- Job: the lit window in a small tower on a toy robot's shoulder. It spreads the light of one LED and closes the opening.
- Datum: centre of the window on the outer face of the tower's front wall; y runs up the wall, z outward.
- Wall: 1.8 mm thick. Window 14.1 wide and 34.2 high, lower corners R1.1, upper corners R4. It is cut 9.5° off square, so its ends lie 0.3 higher at the inner face.
- Behind the wall, the tower's ceiling is at about y = 18.7, with an R0.9 corner.
- Two ribs 5 wide, near the window's ends, stand at z = -2.85 and can hold the lens from behind.
- LED: 5 mm, its tip about 8 mm behind the datum.
- Indoor toy; it will be dropped and poked.
- 200,000 a year.

The lens has to be clear and survive drops, so I choose polycarbonate, moulded in a polished tool. Glue or screws would show through it. Instead it goes in from behind and is trapped between the wall and the two ribs.

A tab 6 wide and 1 thick reaches behind each end of the window, by about 1.0 at the top and 1.4 at the bottom. The upper tab ends at y = 18.5, where its front edge would meet the tower's rounded corner, so that edge has a 0.5 bevel. The lower tab takes the gate, out of sight.

The visible body is 13.8 wide at its root, which leaves about 0.2 at each side. It bulges 4 mm from the wall. Twenty cross ribs, 0.35 deep at a pitch of 1.65, break up the LED's bright spot. The inside is hollowed to a smooth round, so the wall is 1.45 at the ridges and 1.1 in the grooves.

The part in build123d (millimetres):

```python
"""Tower lens."""

from functools import cache
from math import copysign, dist
from build123d import *

X, Y, Z = Vector(1, 0, 0), Vector(0, 1, 0), Vector(0, 0, 1)
CUT = Mode.SUBTRACT
WALL = 1.8
DRAFT = 1.0


def rect(a0, a1, b0, b1):
    return [(a0, b0), (a1, b0), (a1, b1), (a0, b1)]


def across(way, point=(0, 0), level=0.0):
    """The plane square to way, level along it, with its origin on point: (y, z), (x, z) or (x, y)."""
    origin = list(point)
    origin.insert([abs(v) for v in way].index(1), 0)
    return Plane(Vector(origin) + way * level, x_dir=Y if way.X else X, z_dir=way)


def turned(plane, profile, radius=0.0):
    """A body of revolution about the plane's normal, from (radius, height) points; radius rounds its outer corners."""
    face = Face(Wire.make_polygon([(r, 0, h) for r, h in profile]))
    if radius:
        face = face.fillet_2d(radius, [v for v in face.vertices() if any(dist((v.X, v.Z), p) < 1e-6 for p in profile[2:-1])])
    return plane.location * Solid.revolve(face, 360, Axis.Z)


def sketch(outline, way, level=0.0):
    """A face square to way from corners (a, b) or (a, b, radius)."""
    spots = [across(way, corner[:2], level).origin for corner in outline]
    face = Face(Wire.make_polygon(spots))
    for spot, corner in zip(spots, outline):
        if len(corner) > 2 and corner[2] > 0:
            face = face.fillet_2d(corner[2], [v for v in face.vertices() if (Vector(v) - spot).length < 1e-6])
    return face if face.normal_at().dot(way) > 0 else -face


def shrunk(outline, by):
    """A convex outline with its sides moved in, and its radii smaller."""
    turn = copysign(1, sum(p[0] * q[1] - q[0] * p[1] for p, q in zip(outline, [*outline[1:], outline[0]])))
    inward = [Vector(p[1] - q[1], q[0] - p[0]).normalized() * turn for p, q in zip(outline, [*outline[1:], outline[0]])]
    moves = [(a + b) * (by / (1 + a.dot(b))) for a, b in zip([inward[-1], *inward], inward)]
    return [(p[0] + m.X, p[1] + m.Y, *(max(r - by, 0.8) for r in p[2:])) for p, m in zip(outline, moves)]


def prism(outline, way, start, end, draft=0.0):
    """An outline drawn at start and extruded along way to end, narrowing by its draft."""
    face, run = sketch(outline, way, start), way * (end - start)
    return Solid.extrude_taper(face if end > start else -face, run, draft) if draft else Solid.extrude(face, run)


def rounded(a0, a1, b0, b1, radius):
    return [(*corner, radius) for corner in rect(a0, a1, b0, b1)]


LENS_W, LENS_Z, LENS_PROUD, LENS_RIBS, LENS_ARCH = 13.8, (340.6, 374), 4, 20, 4
LENS_TAB_W, LENS_TAB_T, LENS_TABS, LENS_BEVEL = 6, 1, (-18.2, 18.5), 0.5  # the tabs behind the window's ends; the upper one's bevel clears the tower's cove
LENS_AT = Plane((0, -20.5, 330), x_dir=X, z_dir=(0, -48, 8)).shift_origin((0, -20.5 + (sum(LENS_Z) / 2 - 330) / 6, sum(LENS_Z) / 2))


def arched(x, half, low, high):
    """The outline of a tower's lens, and of its window."""
    return [(x - half, low, 1.1), (x + half, low, 1.1), (x + half, high, LENS_ARCH), (x - half, high, LENS_ARCH)]


def lens_body(inset=0.0):
    half = (LENS_Z[1] - LENS_Z[0]) / 2 * LENS_AT.y_dir.Z ** -1 - 0.45
    radius = (LENS_W ** 2 / 4 + LENS_PROUD ** 2) / (2 * LENS_PROUD)
    step = 2 * half / LENS_RIBS
    ribbed = [(radius - (0.35 if k % 2 == 0 else 0), -half + step * k / 2) for k in range(-2, 2 * LENS_RIBS + 3)]
    profile = [(radius - inset, -20), (radius - inset, 20)] if inset else ribbed
    barrel = turned(Plane((0, 0, LENS_PROUD - radius), x_dir=-Z, z_dir=Y), [(0, profile[0][1]), *profile, (0, profile[-1][1])])
    return barrel & prism(shrunk(arched(0, LENS_W / 2, -half, half), inset), Z, -WALL - 1 - inset, 6, DRAFT)


@cache
def make_tower_lens():
    with BuildPart() as lens:
        extrude(sketch(rounded(-LENS_TAB_W / 2, LENS_TAB_W / 2, *LENS_TABS, 0.8), Z, -WALL - LENS_TAB_T), LENS_TAB_T)
        split(bisect_by=Plane((0, LENS_TABS[1] - LENS_BEVEL, -WALL), z_dir=Y + Z), keep=Keep.BOTTOM)
        add(lens_body())
        add(lens_body(1.45), mode=CUT)
    return lens.part


result = make_tower_lens()
```
